A complete generator set hangs from one crane hook, without a spreader, and this is the point where the hook takes hold. With a full tank the lift is 33,000 N, straight up.

The eye stands in the middle of a steel beam that crosses the set under its roof. The beam is a hollow section 140 mm wide with 6 mm walls. Its corners are rounded to a 12 mm radius, so the top is flat over 116 mm. Take the middle of that top face as the datum. The roof is split above the beam: its two halves end 79 mm to either side, and the gap between them runs along the beam. The roof's ridge lies 102 mm up, and transport allows 332 mm.

The hook is up to 45 mm thick and comes in along the gap. A gutter of 2 mm sheet lies on the beam and will be cut and sealed round the eye. Outdoors, 300 a year.

The hook comes in along the gap, so the hole has to face along the beam, and the plate stands across it. This also suits the load. The foot is 116 mm wide and covers the beam's whole flat, so it ends close to the side walls. A narrow foot would pull on the middle of the 6 mm top wall and bend it.

I laser cut the eye from 20 mm S355 plate and weld it on all round. The seam is 2 × (116 + 20) = 272 mm long and carries 33,000 / 272 = 121 N/mm on average. The top wall gives in the middle, so the seam's ends beside the side walls carry more. If the two 20 mm ends took it all, they would carry 33,000 / 40 = 825 N/mm. With a 5 mm throat that is 165 MPa, under half the yield strength, so the seam gets that throat all round.

The hole is 50 mm across, for a hook of up to 45. At least 25 mm of steel surrounds it. Counting 25 × 20 mm on each side, the stress is 33,000 / 1,000 = 33 MPa, about a tenth of the yield strength, which leaves a reserve for jerks.

The eye is 102 mm high and ends level with the ridge, so it adds nothing to the set's height. Its top is rounded to a 50 mm radius. Eye and seam still need a proof load.

CAD program (OpenSCAD, mm):

```openscad
// Lifting eye.

$fn = 180;
eps = 0.01;

HEIGHT = 1970;
SHEET = 2;  // thickness of the gutter that lies on the beam
EAVES = 1870;
ARCH_TOP = EAVES - SHEET;
ARCH = [140, 100];
ARCH_T = 6;
EYE_T = 20;
EYE_HOLE = 50;
EYE_R = 50;

half = ARCH[0] / 2 - 2 * ARCH_T;
high = HEIGHT - ARCH_TOP;

// The sides lean in from half at the foot to EYE_R at the top
lean = atan((half - EYE_R) / high);
round_x = EYE_R - EYE_R * tan(45 - lean / 2);  // centres of the rounded top corners

module outline() {
    hull() {
        polygon([[-half, 0], [half, 0], [0, high - EYE_R]]);
        for (x = [-round_x, round_x])
            translate([x, high - EYE_R])
                circle(r = EYE_R);
    }
}

rotate([90, 0, 0])
    difference() {
        linear_extrude(height = EYE_T, center = true)
            outline();
        translate([0, high - EYE_R, 0])
            cylinder(d = EYE_HOLE, h = EYE_T + 2 * eps, center = true);
    }
```
